Design the outer body of a polishing head that presses a 200 mm wafer on a pad. It joins the head's lid to a rubber diaphragm and shields what moves below. One per machine, 20 a year.

Heights are from the body's top, where the lid rests. The lid is 228 mm across, with a spigot of 195.95 mm that enters 8 mm and carries an O-ring. Twelve M4 screws on a 212 mm circle come down through it. The 1 mm diaphragm is pressed up against a flat face 20.1 mm down by a steel ring, 253.6 mm across and reaching down to 44 mm, with twelve M4 threads on a 244 mm circle, turned 15° from the lid's twelve. These screws must be reachable with the lid on. The ring narrows to 238 mm below 30 mm.

Air above the diaphragm reaches 100 kPa. A neighbouring tool comes within 133 mm of the axis. Slurry and rinse water surround the head, which turns at 200 rpm.

Air pressure hardly loads this ring: 0.1 MPa × 98 / 32 mm is 0.3 MPa. Screws and neighbours set its sizes, and slurry sets the material, stainless steel 304. It is turned from a ring, since bore, seats and skirt are all round about one axis.

The 196 mm bore takes the lid's spigot and seals on its O-ring. Twelve M4 threads, 12 mm deep, hold the lid. The diaphragm's screws go in from above on the 244 mm circle, in 8 mm counterbores. Those begin at radius 118, outside the lid's 114, so the diaphragm can be released without taking the lid off.

At 260 mm across, the body stays 3 mm short of the neighbouring tool. Its upper edge has a 3 mm radius, which ends 1 mm outside the counterbores.

Below the diaphragm a skirt with a 3 mm wall runs down to 47 mm, 3 mm past the clamping ring. Six 3.4 mm holes through it, 37 mm down, open into the gap beside the ring's narrow part, so that the space can breathe and be rinsed.

The model, in CadQuery:

```python
"""Carrier body. z = 0 is the lid's upper face, 28 mm above the body's top."""

import cadquery as cq

PITCH, CLEAR, SINK = 0.7, 4.5, 8  # M4
LEAD = 0.5  # lead-in of seats and spigots

LID_Z = -14
LID_T = 14
LID_HOLES = (106, 15, 360, 12)  # radius, first angle, span, count
BODY_D, BODY_H, BODY_HOLES, VENT_Z, VENT_ANGLES = 260, 47, (122, 0, 360, 12), -65, range(13, 360, 60)
BODY_BORE, SKIRT_BORE, DIAPHRAGM_Z, DIAPHRAGM_T, SQUEEZE = 196, 254, -49, 1, 0.1

BODY_Z = LID_Z - LID_T

roof, low = DIAPHRAGM_Z + DIAPHRAGM_T - SQUEEZE, BODY_Z - BODY_H
bore_r, body_r, skirt_r = BODY_BORE / 2, BODY_D / 2, SKIRT_BORE / 2

body = (
    cq.Workplane("XZ")
    .polyline([
        (bore_r, BODY_Z - 1),
        (bore_r + 1, BODY_Z),
        (body_r, BODY_Z),
        (body_r, low + 1),
        (body_r - 1, low),
        (skirt_r + LEAD, low),
        (skirt_r, low + LEAD),
        (skirt_r, roof),
        (bore_r + 1, roof),
        (bore_r, roof + 1),
    ])
    .close()
    .revolve(360, (0, 0, 0), (0, 1, 0))
)
body = body.faces(">Z").edges(cq.selectors.RadiusNthSelector(-1)).fillet(3)

# Blind thread, with the tap drill three pitches deeper
body = body.faces(">Z").workplane(origin=(0, 0, 0)).polarArray(*LID_HOLES).hole(4, 12)
body = body.faces(">Z").workplane(origin=(0, 0, 0)).polarArray(*LID_HOLES).hole(4 - PITCH, 12 + 3 * PITCH)

body = body.faces(">Z").workplane(origin=(0, 0, 0)).polarArray(*BODY_HOLES).cboreHole(CLEAR, SINK, 4)

vent = cq.Workplane("YZ", origin=(body_r, 0, VENT_Z)).circle(3.4 / 2).extrude(6, both=True)
for angle in VENT_ANGLES:
    body = body.cut(vent.rotate((0, 0, 0), (0, 0, 1), angle))

result = body
```
